- The turning body of a palletizing robot: it carries both arm drives. Datum: turning axis and underside.
- Below: a reducer with a 376 mm spigot and sixteen M12 on 410 mm.
- Shoulder axis: 390 mm forward, 360 mm up. Two reducers seat 175 mm either side of the middle: right 353 mm spigot, M12 on 374; left 284 and 305; sixteen screws each. Their motor covers close at 225 mm.
- Between them turn drums up to 420 mm across, from 110 mm right to 110 mm left.
- Levelling rod's 40 mm pin: 110 mm back, 630 mm up, from a face 296 mm left; 12 kN.
- Upright motor: 160 mm from the axis, to the right and 10° back, face 130 mm up, 114.3 mm pilot; geared to the lower reducer in grease.
- Up the turning axis: a fixed cable tube, 100 mm across where its 125 mm seal runs.
- Also: four M10 buffers that stop the lower arm, a cable guard on four M8, seven cable clips on M6, and an 8 mm gauge hole for each of the three axes.
- Stop peg, 50 mm: 275 mm forward, 113 kN sideways (9 kJ over 80 mm).
- Peak torque 17.5 kN m right, 12.3 left.
- Dusty hall; 300 a year.

Three reducers, a motor and a pin meet here from four sides, with closed gear space between. As a weldment that means many seams close to precise bores, so I cast it in ductile iron, on its side, with cores for the hollows.

A round tub covers the lower gears. Two cheeks rise from it and end in drums of 480 and 410 mm round the arm reducers. The right side carries the larger torque, so a second, 20 mm inner wall makes a box of that cheek; a 60 mm hole in it lets the core out. The gap between the cheeks runs from 115 mm right to 128 mm left, clear of the turning drums.

The rod's pin sits high on the left, on a 32 mm frame with a window. The underside is milled first and locates the later cuts. The seats of the two arm reducers are bored in one line, because both drives share that axis.

The part in build123d (millimetres):

```python
"""Turret. The origin lies on the turning axis at the underside; x points forward, y up and z to the right."""

import math
from collections import namedtuple
from functools import cache
from build123d import *

SHOULDER_OUT, SHOULDER_UP = 390, 360  # J2 from the waist axis and the turret's underside
LUG = (-500, 270)  # the levelling rod's pin, from the shoulder axis
DRAFT, BLEND = 1.5, 8
LEAD, SPOT, CORED = 1, 1, 5  # lead-in of seats and spigots; depth of spot faces; what a cored hole is smaller than its bore
PITCH = {3: 0.5, 4: 0.7, 5: 0.8, 6: 1, 8: 1.25, 10: 1.5, 12: 1.75, 16: 2, 20: 2.5, 24: 3}
CLEARANCE = {3: 3.4, 4: 4.5, 5: 5.5, 6: 6.6, 8: 9, 10: 11, 12: 13.5, 16: 17.5, 20: 22}
SUNK_HEAD = 2.24
GAUGE_HOLE = (8, 10)  # a pair at each axis takes the mastering gauge's pins when that axis is at zero
WAIST_GAUGE_AT = (239, 135)
STRIKER_D = 50
STRIKER_SUNK = 44
STRIKER_AT = 275
STRIKER_PAD = (90, 62)
Motor = namedtuple("Motor", "side pilot pcd bolt shaft reach key body cap cap_d plug kg")
LARGE_MOTOR = Motor(174, 114.3, 200, 12, 35, 79, (10, 8, 50), 192, 57, 150, (40, 48, 76), 28)
Reducer = namedtuple("Reducer", "flange body pcd bolt bolts case carrier_d carrier bore out_pcd out_bolt out_bolts ring ratio rated kg")
WAIST_RV = Reducer(440, 376, 410, 12, 16, (-15, 88), 330, (-12, 110), 140, 260, 16, 12, (200, 3), 35.6, 3140, 80)
SHOULDER_RV = Reducer(395, 353, 374, 12, 16, (-90, 40), 315, (-113, 43), 70, 255, 16, 12, (290, 3), 183, 7000, 102)
ELBOW_RV = Reducer(325, 284, 305, 12, 16, (-70, 40), 250, (-90, 43), 70, 190, 16, 12, (225, 3), 159, 4900, 57)
CASE_THREAD = 23
Stage = namedtuple("Stage", "module pinion wheel face pinion_hub bearing pcd bolt bore wheel_up motor_up")
WAIST_STAGE = Stage(2.5, 26, 102, 28, 54, (100, 125, 13), 148, 8, 110, 51, 130)  # bearing 61820
WAIST_MOTOR_BEARING = -100
WAIST_MOTOR_TURN = 260
WAIST_TUBE = (101.6, 88.9)
WAIST_SEAL = (100, 125, 12)
TUBE_GAP = 8
ENTRY_BOLTS = 140
WAIST_SEAL_DEPTH = 26
POWER_D = 16
ENCODER_D = 7
TUB_FLANGE_D, TUB_D, TUB_SOLE, TUB_FLANGE_TOP, TUB_TOP = 500, 464, 8, 32, 115
TUB_RING_D, TUB_ROOM_D, TUB_FLOOR, TUB_CEILING, TUB_BOSS_D, TUB_BOSS_TOP = 444, 424, 37, 92, 156, 125
MOTOR_PAD = 186
SADDLE_HALF, SADDLE_R, SADDLE_WALL, SADDLE_TOE, SADDLE_END = 218, 201, 20, 250, 400
CHEEK_FACE, REDUCER_SEAT, RIGHT_CHEEK, LEFT_CHEEK = 225, 175, 115, -128
CHEEK_HOLE_D, CHEEK_HOLE_AT, CHEEK_BLEND = 60, (255, 100), 20  # the core hole in the right cheek's inner wall; the floor's corners at the drums
RIGHT_DRUM_D, LEFT_DRUM_D = 480, 410
FRAME_FROM, FRAME_TO, FRAME_BACK, FRAME_TOP, LUG_D = -190, -222, -178, 545, 124
STOP_FACE, STOP_UP, STOP_PITCH, STOP_PAD = 405, 112, 70, (38, 72)
BUFFER_D, BUFFER_HIGH = 50, 45  # met 3 degrees past each end of the shoulder's range
BACK_STOP, BACK_STOP_ACROSS = (242, 240), (12, 66)  # radius and angle about the shoulder
SHOULDER_GAUGE, ELBOW_GAUGE, GAUGE_IN = 150, 30, 15  # angles about the shoulder; from the edge of each drum
COVER_BOLT_EDGE = 17
COVER_BOLTS = 12
GUARD_HALF = 130
GUARD_BAR = 50
GUARD_FROM = -122
GUARD_BOLTS = (14, 44)
LOWER_DRUM_D = 420
PIN_D = 40
PIN_COLLAR_D = 50
PIN_BOSS = 45
PIN_BOSS_D = 116
MOTOR_CLIP = POWER_D + ENCODER_D
TUB_PAD, TUB_PAD_TOP = (54, 32, 20), 128
TUB_ARM_CLIP, TUB_MOTOR_CLIPS = (-178, 47, TUB_TOP, -90), ((-180, -62, TUB_TOP, 90), (80, -175, TUB_PAD_TOP, 0), (142, 18, TUB_TOP, 0), (28, 152, TUB_PAD_TOP, 0))
ENCODER_CLIP_AT = (-25, -28)  # on the side of the waist motor's pad
PLATE_RIGHT = -251
PLATE_LEFT = PLATE_RIGHT - PIN_BOSS
FLIP = Rot(180, 0, 0)
SIDE = Rot(90, 0, 0)  # turns z toward -y
UPRIGHT = Rot(-90, 0, 0)  # turns z upward, toward y


def polar(radius, degrees):
    return radius * math.cos(math.radians(degrees)), radius * math.sin(math.radians(degrees))


def up(z):
    return Pos(0, 0, z)


def down(z):
    """A face at z that looks along -z."""
    return Pos(0, 0, z) * FLIP


def radial(radius, degrees, z):
    """A place on a rim about z, looking outward."""
    return Rot(0, 0, degrees) * Pos(radius, 0, z) * Rot(0, 90, 0)


def circle_of(count, pcd, at=Location(), start=None):
    start = 180 / count if start is None else start
    return [at * Pos(*polar(pcd / 2, start + 360 * k / count)) for k in range(count)]


Drilled = namedtuple("Drilled", "at d depth flat tap length pitch ream sink", defaults=(False, 0, 0, 0, False, 0))


def through(places, thread, depth, sunk=False):
    return [Drilled(at, CLEARANCE[thread], depth + 1, sink=sunk * SUNK_HEAD * thread) for at in places]


def tapped(places, thread, length, pitch=None):
    pitch = pitch or PITCH[thread]
    return [Drilled(at, round(thread - pitch + 0.01, 1), length + 3 * pitch, tap=thread, length=length, pitch=pitch) for at in places]


def spot_faced(places, d, depth):
    """Flat-bottomed, from depth above each place down to it."""
    return [Drilled(at * up(depth), d, depth, flat=True) for at in places]


def reamed(places, d, depth):
    return [Drilled(at, d, depth, ream=True) for at in places]


def revolved(points):
    with BuildPart() as part:
        with BuildSketch(Plane.XZ):
            Polygon(*points, align=None)
        revolve(axis=Axis.Z)
    return part.part


@cache
def hole_shape(d, depth, flat, tap, length, pitch, ream, sink):
    mouth = [(sink / 2, 0), (d / 2, (d - sink) / 2)] if sink else [(tap / 2, 0), (tap / 2, -length), (d / 2, -length)] if tap else [(d / 2, 0)]
    return revolved([(0, 0), *mouth, (d / 2, -depth), (0, -depth - (0 if flat else 0.3 * d))])


def drill(holes):
    for kind in dict.fromkeys(hole[1:] for hole in holes):
        add([hole.at * hole_shape(*kind) for hole in holes if hole[1:] == kind], mode=Mode.SUBTRACT)


Seat = namedtuple("Seat", "at steps")


def bore(seats):
    for seat in seats:
        points, top = [(0, 0)], 0
        for d, depth in seat.steps:
            points += [(d / 2 + LEAD, -top), (d / 2, -top - LEAD), (d / 2, -depth)]
            top = depth
        add(seat.at * revolved([*points, (0, -top)]), mode=Mode.SUBTRACT)


def outline(*corners):
    """A polygon whose corners (x, y, radius) are rounded."""
    face = Face(Wire.make_polygon([corner[:2] for corner in corners]))
    for x, y, radius in corners:
        if radius:
            face = face.fillet_2d(radius, [face.vertices().sort_by_distance((x, y, 0))[0]])
    return face if face.normal_at().Z > 0 else -face


def belt(*circles, inset=0):
    """The outline that runs anticlockwise round circles (x, y, radius); a negative radius is a hollow."""
    circles = [(Vector(x, y), radius - inset) for x, y, radius in circles]
    runs = []
    for (a, ra), (b, rb) in zip(circles, circles[1:] + circles[:1]):
        out = (b - a).normalized().rotate(Axis.Z, -math.degrees(math.acos((ra - rb) / (b - a).length)))
        runs.append((a + out * ra, b + out * rb))
    edges = []
    for (start, end), (following, _) in zip(runs, runs[1:] + runs[:1]):
        edges += [Edge.make_line(start, end), Edge.make_tangent_arc(end, end - start, following)]
    return Face(Wire(edges))


def disc(d, x=0, y=0):
    return Face(Wire.make_circle(d / 2, Plane((x, y, 0))))


def oblong(width, height, radius, x=0, y=0):
    return outline(*((x + i * width / 2, y + j * height / 2, radius) for i, j in ((-1, -1), (1, -1), (1, 1), (-1, 1))))


def drafted(face, start, end, edge=0, draft=DRAFT):
    """The face at z = start, drawn to z = end with draft; the far edge is rounded."""
    with BuildPart() as part:
        extrude(face, abs(end - start), taper=draft)
        if edge:
            fillet(part.faces().filter_by(Plane.XY).sort_by(Axis.Z)[-1].edges(), edge)
    return up(start) * (part.part if end > start else part.part.mirror(Plane.XY))


def slab(face, low, parting, high, edge=0):
    with BuildPart() as part:
        add([drafted(face, parting, z, edge) for z in (low, high)])
    return part.part


def prism(face, start, end, edge=0):
    with BuildPart() as part:
        extrude(up(start) * face, end - start, dir=(0, 0, 1))
        if edge:
            fillet(part.edges().filter_by(Plane.XY), edge)
    return part.part


def blend_on(part, shape, radius=BLEND):
    """Adds the shape, and rounds the corner where it meets what is there."""
    add(shape)
    fillet(part.edges(Select.NEW), radius)


J2_AT = (SHOULDER_OUT, SHOULDER_UP)
LUG_AT = (SHOULDER_OUT + LUG[0], SHOULDER_UP + LUG[1])
CHEEKS = (Pos(*J2_AT) * up(CHEEK_FACE), Pos(*J2_AT) * down(-CHEEK_FACE))
CHEEK_DRIVES = ((SHOULDER_RV, RIGHT_DRUM_D, CHEEK_FACE - RIGHT_CHEEK), (ELBOW_RV, LEFT_DRUM_D, CHEEK_FACE + LEFT_CHEEK))
RECESS, SPIGOT_DEPTH = CHEEK_FACE - REDUCER_SEAT, 35
LUG_FACE = Pos(*LUG_AT) * down(PLATE_LEFT)
LUG_SPOT = spot_faced([LUG_FACE * down(-PIN_BOSS)], PIN_COLLAR_D, 2)
TURRET_BUFFERS = [Pos(STOP_FACE, STOP_UP, side * STOP_PITCH / 2) * Rot(0, 90, 0) for side in (-1, 1)]
BACK_STOP_PLACE = Pos(*J2_AT) * Rot(0, 0, BACK_STOP[1]) * Pos(BACK_STOP[0], BUFFER_HIGH)
TURRET_BUFFERS += [BACK_STOP_PLACE * up(z) * SIDE for z in BACK_STOP_ACROSS]
STRIKER_PLACE = UPRIGHT * Pos(STRIKER_AT, 0)
STRIKER_SCREW = STRIKER_PLACE * up(STRIKER_PAD[1])
STRIKER_SPOT, STRIKER_SEAT = spot_faced([STRIKER_SCREW], 28, 36), Seat(STRIKER_PLACE * FLIP, [(STRIKER_D, STRIKER_SUNK)])
ENTRY_SCREWS = circle_of(2, ENTRY_BOLTS, start=0)
FRAME_CLAMP = Pos(FRAME_BACK + 45, 400) * down(FRAME_TO) * Rot(0, 0, 180)
TUB_CLAMP, *MOTOR_CLAMPS = (UPRIGHT * Pos(x, y, z) * Rot(0, 0, angle) for x, y, z, angle in (TUB_ARM_CLIP, *TUB_MOTOR_CLIPS))
GUARD_PLACE = UPRIGHT * Pos(GUARD_FROM, 0, TUB_TOP) * Rot(0, 0, 180)
GUARD_SCREWS = [Pos(x, side * (GUARD_HALF - GUARD_BAR / 2)) for x in GUARD_BOLTS for side in (-1, 1)]


def centre_distance(stage):
    return stage.module * (stage.pinion + stage.wheel) / 2


def recess_d(reducer):
    return reducer.flange + 7


def seat_depth(reducer):
    return 2 - reducer.case[0]


def case_seat(at, reducer):
    """In an underside, for a hollow reducer's case."""
    return Seat(at * FLIP, [(reducer.body, seat_depth(reducer))])


def cover_bolts(drum_d, at=Location()):
    return circle_of(COVER_BOLTS, drum_d - 2 * COVER_BOLT_EDGE, at)


WAIST_PINION_AT = Pos(*polar(centre_distance(WAIST_STAGE), WAIST_MOTOR_BEARING))
WAIST_MOTOR_PLACE = UPRIGHT * WAIST_PINION_AT * up(WAIST_STAGE.motor_up) * Rot(0, 0, WAIST_MOTOR_TURN)
ENCODER_CLAMP = WAIST_MOTOR_PLACE * Pos(MOTOR_PAD / 2, *ENCODER_CLIP_AT) * Rot(0, 90, 0) * Rot(0, 0, 180)
TURRET_NIPPLE = UPRIGHT * Pos(*polar(150, 160), TUB_TOP)
TURRET_SEATS = {
    "right": [Seat(CHEEKS[0], [(recess_d(SHOULDER_RV), RECESS), (SHOULDER_RV.body, RECESS + SPIGOT_DEPTH + 2)])],
    "left": [Seat(CHEEKS[1], [(recess_d(ELBOW_RV), RECESS), (ELBOW_RV.body, RECESS + SPIGOT_DEPTH + 2)]), Seat(LUG_FACE, [(PIN_D, PIN_BOSS + 2)])],
    "top": [Seat(UPRIGHT * up(TUB_BOSS_TOP), [(WAIST_SEAL[1], WAIST_SEAL_DEPTH)]), Seat(WAIST_MOTOR_PLACE, [(LARGE_MOTOR.pilot, WAIST_STAGE.motor_up - TUB_CEILING + 1)])],
    "under": [case_seat(UPRIGHT, WAIST_RV), STRIKER_SEAT],
}
TURRET_HOLES = (
    [hole for at, (reducer, drum_d, _) in zip(CHEEKS, CHEEK_DRIVES) for hole in
     tapped(cover_bolts(drum_d, at), 10, 20) + tapped(circle_of(reducer.bolts, reducer.pcd, at * up(-RECESS)), reducer.bolt, CASE_THREAD)]
    + tapped(circle_of(WAIST_RV.bolts, WAIST_RV.pcd, UPRIGHT * FLIP), WAIST_RV.bolt, CASE_THREAD)
    + tapped(circle_of(4, LARGE_MOTOR.pcd, WAIST_MOTOR_PLACE), LARGE_MOTOR.bolt, 20)
    + tapped(TURRET_BUFFERS, 10, 18)
    + tapped([GUARD_PLACE * at for at in GUARD_SCREWS], 8, 13) + tapped([TURRET_NIPPLE], 6, TUB_TOP - TUB_CEILING + 2)
    + tapped([FRAME_CLAMP, TUB_CLAMP, *MOTOR_CLAMPS, ENCODER_CLAMP], 6, 12) + tapped([UPRIGHT * up(TUB_BOSS_TOP) * at for at in ENTRY_SCREWS], 5, 10)
    + through([STRIKER_SCREW], 16, STRIKER_PAD[1] - STRIKER_SUNK) + STRIKER_SPOT
    + reamed([UPRIGHT * Pos(*polar(*WAIST_GAUGE_AT), TUB_FLANGE_TOP)], GAUGE_HOLE[0], TUB_FLANGE_TOP - TUB_SOLE + 2)
    + reamed([Pos(*J2_AT) * radial(RIGHT_DRUM_D / 2 + 3, SHOULDER_GAUGE, RIGHT_CHEEK + GAUGE_IN), Pos(*J2_AT) * radial(LEFT_DRUM_D / 2 + 3, ELBOW_GAUGE, LEFT_CHEEK - GAUGE_IN)], *GAUGE_HOLE)
)


def saddle_face(inset=0):
    low = TUB_SOLE + 30
    return belt((SADDLE_TOE - 10, low, 30), (*J2_AT, SADDLE_R), (60, 215, -100), (75, 85, 30), (75, low, 30), inset=inset)


def turret_body(stock=0):
    with BuildPart() as tub:
        add(UPRIGHT * drafted(disc(TUB_D), TUB_FLANGE_TOP, TUB_TOP, 16))
        blend_on(tub, WAIST_MOTOR_PLACE * drafted(oblong(MOTOR_PAD, MOTOR_PAD, 24), stock, -70, 20, 0), 5)
    with BuildPart() as turret:
        # Saddle: two cheek walls and the sloping floor between them
        add(slab(saddle_face(), -SADDLE_HALF, 0, SADDLE_HALF, 16))
        add(prism(saddle_face(SADDLE_WALL + 4), SADDLE_WALL - SADDLE_HALF, SADDLE_HALF - SADDLE_WALL), mode=Mode.SUBTRACT)
        gap = outline((0, 60, 0), (SADDLE_TOE, 60, 0), (SADDLE_END, 175, 0), (SADDLE_END, 0, 0), (700, 0, 0), (700, 700, 0), (0, 700, 0))
        add(prism(gap, LEFT_CHEEK, RIGHT_CHEEK, CHEEK_BLEND), mode=Mode.SUBTRACT)
        # An inner wall makes a box of the right cheek, which carries the arm
        add(prism(saddle_face(10) - disc(CHEEK_HOLE_D, *CHEEK_HOLE_AT), RIGHT_CHEEK, RIGHT_CHEEK + SADDLE_WALL))
        rib = outline((-30, 0, 6), (110, 0, 0), (110, 85, 0), (-30, 85, 0))
        add(BACK_STOP_PLACE * prism(rib, BACK_STOP_ACROSS[0] - BUFFER_D / 2 - 2, BACK_STOP_ACROSS[1] + BUFFER_D / 2 + 2) & prism(saddle_face(10), LEFT_CHEEK, RIGHT_CHEEK))
        add(prism(disc(LOWER_DRUM_D + 16, *J2_AT), LEFT_CHEEK, RIGHT_CHEEK), mode=Mode.SUBTRACT)
        add(prism(oblong(*STOP_PAD, 10, STOP_FACE - STOP_PAD[0] / 2, STOP_UP - 6), -STOP_PITCH, STOP_PITCH, 8))
        # Frame and lug for the lower levelling rod
        frame = belt((FRAME_BACK + 30, TUB_SOLE + 32, 30), (150, TUB_SOLE + 32, 30), (SHOULDER_OUT - 20, FRAME_TOP - 30, 30),
                     (20, FRAME_TOP + 50, -50), (*LUG_AT, PIN_BOSS_D / 2 + 8))
        blend_on(turret, slab(frame, FRAME_TO, FRAME_FROM - 8, FRAME_FROM, 6))
        window = outline((FRAME_BACK + 70, TUB_TOP + 20, 30), (90, TUB_TOP + 20, 30), (150, 400, 40), (FRAME_BACK + 70, 420, 40))
        add(drafted(window, FRAME_TO - 1, FRAME_FROM + 1), mode=Mode.SUBTRACT)
        blend_on(turret, drafted(disc(LUG_D, *LUG_AT), FRAME_TO + 2, PLATE_LEFT - stock, 0, 3))
        add(drafted(disc(PIN_BOSS_D - 36, *LUG_AT), FRAME_FROM + 1, PLATE_RIGHT + 2, 6), mode=Mode.SUBTRACT)
        add(prism(disc(PIN_D - CORED, *LUG_AT), PLATE_LEFT - stock, FRAME_FROM), mode=Mode.SUBTRACT)
        # Drums for the two reducers
        for at, (reducer, drum_d, depth) in zip(CHEEKS, CHEEK_DRIVES):
            add(at * drafted(disc(drum_d + 6), -depth, stock))
            relief = recess_d(reducer) / 2 - 4
            add(at * revolved([(0, stock), (relief, stock), (relief - 2, stock - RECESS), (reducer.body / 2 - 4, stock - RECESS),
                               (reducer.body / 2 - 5, -RECESS - SPIGOT_DEPTH), (relief - 6, -RECESS - SPIGOT_DEPTH), (relief, -depth), (0, -depth)]), mode=Mode.SUBTRACT)
        # Tub over the waist gears
        add(UPRIGHT * prism(disc(TUB_FLANGE_D), TUB_SOLE - 1, TUB_FLANGE_TOP, 6))
        add(tub.part)
        add([at * prism(oblong(*TUB_PAD[:2], 6, MOTOR_CLIP / 2 + 2), -TUB_PAD[2], 0) for at in MOTOR_CLAMPS[1::2]])
        add(UPRIGHT * prism(disc(TUB_RING_D), -stock, TUB_SOLE))
        add(STRIKER_PLACE * prism(belt((-30, 0, STRIKER_PAD[0] / 2), (0, 0, STRIKER_PAD[0] / 2)), -stock, STRIKER_PAD[1] + SPOT))
        add(UPRIGHT * prism(disc(TUB_BOSS_D), TUB_CEILING, TUB_BOSS_TOP + stock))
        add(UPRIGHT * prism(disc(TUB_BOSS_D + 4), TUB_BOSS_TOP + stock, WAIST_STAGE.motor_up + stock), mode=Mode.SUBTRACT)
        add(UPRIGHT * prism(disc(TUB_ROOM_D), TUB_FLOOR, TUB_CEILING, 8), mode=Mode.SUBTRACT)
        add(UPRIGHT * prism(disc(WAIST_RV.body - 8), -stock, TUB_FLOOR), mode=Mode.SUBTRACT)
        add(UPRIGHT * prism(disc(WAIST_TUBE[0] + TUBE_GAP), TUB_CEILING, TUB_BOSS_TOP + stock), mode=Mode.SUBTRACT)
        add(WAIST_MOTOR_PLACE * prism(disc(LARGE_MOTOR.pilot - 8), -50, stock), mode=Mode.SUBTRACT)
    return turret.part


body = turret_body()
cores = ()
seats = [seat for seats in TURRET_SEATS.values() for seat in seats]
holes = TURRET_HOLES + LUG_SPOT

with BuildPart() as piece:
    add(body)
    for core in cores:
        add(core, mode=Mode.SUBTRACT)
    bore(seats)
    drill(holes)

result = piece.part
```
